- Job: closes the top of an outdoor lantern body, ties its four corner posts together, and lets out the heat of two 60 W lamps through at least 600 mm².
- Datum: centre of the top face; x right, y back, z down.
- Posts: 0.76 mm sheet, outside the part, leaving 176.5 mm square. Their 3.1 mm holes are at z 5.5: in front at x ±82.75, on each side at y -82, 62 and 82.
- Door: its stiles close against the part's front, from z 4 down. Its top rail starts at z 12.3.
- Side panes: 3 mm glass, tops at z 4.3, leaning outward against the part.
- On top: a hood with holes at x ±55, y ±63; a rain deflector with holes at x ±45, y 0; a central ring, 61.5 mm bore, that keeps water from the vent.
- Behind: a wiring cover, top at z 3, to be sheltered from run-off.
- 400 a year, in rain.

The part must be roof, cross rail and door stop at once, so it is a tray: 0.76 mm copper, laser-cut, with four rims folded down, then darkened. It measures 176.5 mm square and fits inside the posts.

The front and rear rims are 11.5 mm deep. In front that gives the stiles 7.5 mm to close on and stays 0.8 mm clear of the door rail. Behind, it hangs 8.5 mm over the head of the wiring cover. The side rims are 19 mm deep, so nearly 15 mm of each pane's upper end bears on them.

Five slots of 40 x 6 mm give 1,160 mm² of vent. Their farthest points are 29.3 mm from the centre, inside the ring's 30.75 mm radius. The 4 mm bars between them keep the sheet in one piece.

The bends stop short of the corners, so neighbouring rims fold without meeting.

CAD program (OpenSCAD, mm):

```openscad
// Top pan.

$fn = 96;
eps = 0.01;

T = 0.76;
WIDTH = 178;
DEPTH = 178;
FACE = 12.5;
RIM = 11.5;
SIDE_RIM = 19;
// at the pans' corners; ends that stop short of another piece's bend
CORNER_RELIEF = 3;
INSET = 1.6;
RIVET_HOLE = 3.1;
RIVET_END = 5.5;
SIDE_RIVET_IN = 7;
BRACE_RIVET_IN = 27;
SIDE = WIDTH / 2;
FRONT = -DEPTH / 2;
WALL = DEPTH / 2;
CORNER_X = SIDE - FACE / 2;
SIDE_RIVET_Y = WALL - SIDE_RIVET_IN;
RIM_RIVET_Y = [-SIDE_RIVET_Y, WALL - BRACE_RIVET_IN, SIDE_RIVET_Y]; // two at each rear corner keep the sides square
HOOD_RIVET_X = 55;
HOOD_RIVET_Y = 63;
VENT_L = 40;
VENT_W = 6;
VENT_PITCH = 10;
VENTS = 5;
DEFLECTOR_W = 76;
FOOT = 14;
HOOD_RIVETS = [for (x = [-HOOD_RIVET_X, HOOD_RIVET_X], y = [-HOOD_RIVET_Y, HOOD_RIVET_Y]) [x, y]];
DEFLECTOR_RIVETS = [for (s = [-1, 1]) [s * (DEFLECTOR_W + FOOT) / 2, 0]];

// Stand a profile up: its y becomes z, its x runs along x or y.
module xz() rotate([90, 0, 0]) children();
module yz() rotate([90, 0, 90]) children();

// Rectangle standing on y = 0 with its two lower corners rounded.
module trough(across, high, r) {
    hull() {
        for (s = [-1, 1]) translate([s * (across - r), r]) circle(r);
        translate([-across, r]) square([2 * across, high - r]);
    }
}

// Section of a strip with both ends bent up; the inside radius is one thickness.
module strip(across, high) {
    difference() {
        trough(across, high, 2 * T);
        translate([0, T]) trough(across - T, high, T);
    }
}

// A strip whose rims run on past the ends of its floor and bends.
module folded(across, along, high) {
    linear_extrude(2 * (along + T - CORNER_RELIEF), center = true)
        strip(across, high);
    linear_extrude(2 * (along + T - INSET), center = true)
        intersection() {
            strip(across, high);
            translate([-across - eps, 3 * T]) square([2 * (across + eps), high]);
        }
}

// Pins for holes through everything, square to the plane.
module pierce(points, d = RIVET_HOLE) {
    for (p = points) translate(p) cylinder(d = d, h = 2 * WIDTH, center = true);
}

// A sheet with four folded rims, its outer face on z = 0.
module tray(half_x, half_y, side_rim, end_rim) {
    xz() folded(half_x, half_y, side_rim);
    yz() folded(half_y, half_x, end_rim);
}

// A tray that fits inside the posts, with its rivet holes.
module pan() {
    difference() {
        tray(SIDE - T, WALL - T, SIDE_RIM, RIM);
        // front holes
        for (x = [-CORNER_X, CORNER_X])
            translate([x, FRONT + 4 * T, RIVET_END])
                xz() cylinder(d = RIVET_HOLE, h = 4 * T);
        yz() pierce([for (y = RIM_RIVET_Y) [y, RIVET_END]]);
    }
}

module vents() {
    for (i = [0 : VENTS - 1])
        translate([0, (i - (VENTS - 1) / 2) * VENT_PITCH, -eps])
            linear_extrude(T + 2 * eps)
                hull()
                    for (s = [-1, 1])
                        translate([s * (VENT_L - VENT_W) / 2, 0]) circle(d = VENT_W);
}

difference() {
    pan();
    vents();
    pierce(concat(HOOD_RIVETS, DEFLECTOR_RIVETS));
}
```
